Each driven wheel of an 8 kg mower has a gearmotor that sits inside the sealed body. Design the part that fixes it to the body's side and supports its shaft.

Distances run outward along the axle from the body's flat mounting face. The body has a 49.4 mm bore, stepped out to 54 mm over the first 1.55 mm for a 49 x 2 O-ring, and takes four 3.9 mm screws on a 48 mm square. The gearbox has a 44 mm flange, 4 mm thick, that ends at the datum; a 20 mm boss 2 mm high; and four 2.9 mm screws on a 38 mm circle, put in from inside. Its shaft is 12 mm. A 6001 bearing (28 x 8) and a 12 x 30 x 5 shaft seal go round it. The wheel's rotating driver starts at 18.5 mm.

Peak torque is 4.5 N m. The wheel's middle is at 35 mm and may carry the whole 80 N. Mud and hosing. 40,000 a year.

The bearing should sit as far out as the driver allows, with the seal outside it. That fills the 18 mm available: bearing from 3 to 11 mm, seal from 12.5 to 17.5. The wheel load then acts 28 mm outside the bearing's middle.

The part is an injection-moulded PA6-GF30 tray, about 65 mm square, with a 3 mm floor and a rim. A tower for bearing and seal stands in its middle, braced by four ribs. The bearing seat is bored after moulding to 27.92 mm, so the press fit does not depend on shrinkage.

A 49.2 mm spigot reaches 5 mm into the body. It centres the drive and carries the O-ring, and the gearbox flange fits inside it. The gearbox screws enter bosses 12 mm high.

4.5 N m on four screws at 34 mm radius is about 33 N each at the body, and 59 N each at the gearbox's 19 mm.

CAD program (build123d, mm):

```python
"""Motor housing."""

import math
from build123d import *

CUT = Mode.SUBTRACT
SIDES = (1, -1)  # either way from the axle, in x and in y
WALL = 3
BIG_HOLE = 4.3
SMALL_PILOT = 2.3
SMALL_BOSS = 6.2


def flare(z0, z1, draft):
    return abs(z1 - z0) * math.tan(math.radians(draft))


def polar(r, angle, about=(0, 0)):
    return about[0] + r * math.cos(math.radians(angle)), about[1] + r * math.sin(math.radians(angle))


def outline(corners, z=0.0, grow=0.0):
    """A level wire through corners (x, y, radius), anticlockwise, set outward by grow."""
    points, edges, ends = [Vector(c[0], c[1], z) for c in corners], [], []
    for k, corner in enumerate(corners):
        a, b = (points[k] - points[k - 1]).normalized(), (points[(k + 1) % len(points)] - points[k]).normalized()
        out = Vector(a.Y + b.Y, -a.X - b.X) / (1 + a.dot(b))
        p, turn = points[k] + out * grow, math.atan2(a.cross(b).Z, a.dot(b))
        r = max(corner[2] + math.copysign(1, turn) * grow, 0.4) if len(corner) > 2 and corner[2] else 0
        reach = r * math.tan(abs(turn) / 2)
        ends.append((p - a * reach, p - out.normalized() * math.copysign(r / math.cos(turn / 2) - r, turn), p + b * reach, r))
    for (start, middle, end, r), following in zip(ends, ends[1:] + ends[:1]):
        edges += [Edge.make_three_point_arc(start, middle, end)] if r else []
        edges.append(Edge.make_line(end, following[0]))
    return Wire(edges)


def prism(corners, z0, z1, draft=1.0, grow=0.0):
    return Solid.make_loft([outline(corners, z0, grow), outline(corners, z1, grow + flare(z0, z1, draft))], ruled=True)


def oblong(x0, x1, y0, y1, r=0):
    (x0, x1), (y0, y1) = sorted((x0, x1)), sorted((y0, y1))
    return [(x0, y0, r), (x1, y0, r), (x1, y1, r), (x0, y1, r)]


def block(x0, x1, y0, y1, z0, z1, draft=1.0, r=0, grow=0.0):
    return prism(oblong(x0, x1, y0, y1, r), z0, z1, draft, grow)


def rib(a, b, z0, z1, thick=1.6, draft=0.6):
    a, b = Vector(*a[:2]), Vector(*b[:2])
    side = (b - a).normalized().cross(Vector(0, 0, 1)) * thick / 2
    return prism([(p.X, p.Y) for p in (a + side, b + side, b - side, a - side)], z0, z1, draft)


def turned(profile, at=(0, 0)):
    """A profile (radius, z) revolved about an upright axis."""
    face = Face(Wire.make_polygon([(at[0] + r, at[1], z) for r, z in profile]))
    return Solid.revolve(face, 360, Axis((at[0], at[1], 0), (0, 0, 1)))


def post(at, d, z0, z1, draft=1.0):
    return turned([(0, z0), (d / 2, z0), (d / 2 + flare(z0, z1, draft), z1), (0, z1)], at)


def pin_hole(at, d, z0, z1, lead=0.4):
    """A cored hole from its floor z0 to its mouth z1, with a lead-in."""
    way = math.copysign(1, z1 - z0)
    return turned([(0, z0), (d / 2, z0), (d / 2, z1 - way * lead), (d / 2 + lead, z1), (0, z1)] if lead else [(0, z0), (d / 2, z0), (d / 2, z1), (0, z1)], at)


def pilot(at, d, z0, z1):
    """The drafted hole of a thread-forming screw, d across at half its depth."""
    way, more = math.copysign(1, z1 - z0), flare(z0, z1, 0.55) / 2
    return turned([(0, z0), (d / 2 - more, z0), (d / 2 + more, z1 - way * 0.4), (d / 2 + more + 0.4, z1), (0, z1)], at)


def around(solid, count, first=0.0):
    return [solid.rotate(Axis.Z, first + 360 * k / count) for k in range(count)]


SEAT_W, SEAT_SCREW, SEAT_BORE = 66, 24, 49.4
HOUSING_L = 18
AXLE_SEAT, SEAL_Z = 27.92, 12.5  # bored for a 6001 bearing; shoulder of the shaft seal
FLANGE_D = 44
GEARBOX_SCREWS = [polar(19, 90 * k) for k in range(4)]
SEAT_SCREWS = [(s * SEAT_SCREW, t * SEAT_SCREW) for s in SIDES for t in SIDES]

half = SEAT_W / 2
with BuildPart() as housing:
    add(block(-half, half, -half, half, HOUSING_L, 0, 1, 6, -0.3))
    add(block(-half, half, -half, half, WALL, HOUSING_L + 1, 1, 6, -2.9), mode=CUT)
    add([post((0, 0), 34.6, HOUSING_L, 1), *(post(p, SMALL_BOSS + 0.4, 12, 1) for p in GEARBOX_SCREWS)])
    add(around(rib((15.5, 0), (31.5, 0), 10, 1, 1.8), 4))
    add(turned([(FLANGE_D / 2 + 0.3, 1), (FLANGE_D / 2 + 0.4, -5), (SEAT_BORE / 2 - 0.7, -5), (SEAT_BORE / 2 - 0.15, -4.2), (SEAT_BORE / 2 - 0.1, 1)]))
    add(turned([(0, -1), (10.05, -1), (10.05, 2.4), (12.4, 2.4), (12.4, WALL), (AXLE_SEAT / 2, WALL), (AXLE_SEAT / 2, SEAL_Z - 0.4), (AXLE_SEAT / 2 + 0.4, SEAL_Z), (14.95, SEAL_Z), (15, HOUSING_L - 0.5), (15.4, HOUSING_L), (0, HOUSING_L)]), mode=CUT)
    add([pilot(p, SMALL_PILOT, 10, 0) for p in GEARBOX_SCREWS] + [pin_hole(p, BIG_HOLE, -1, WALL, 0) for p in SEAT_SCREWS], mode=CUT)

result = housing.part
```
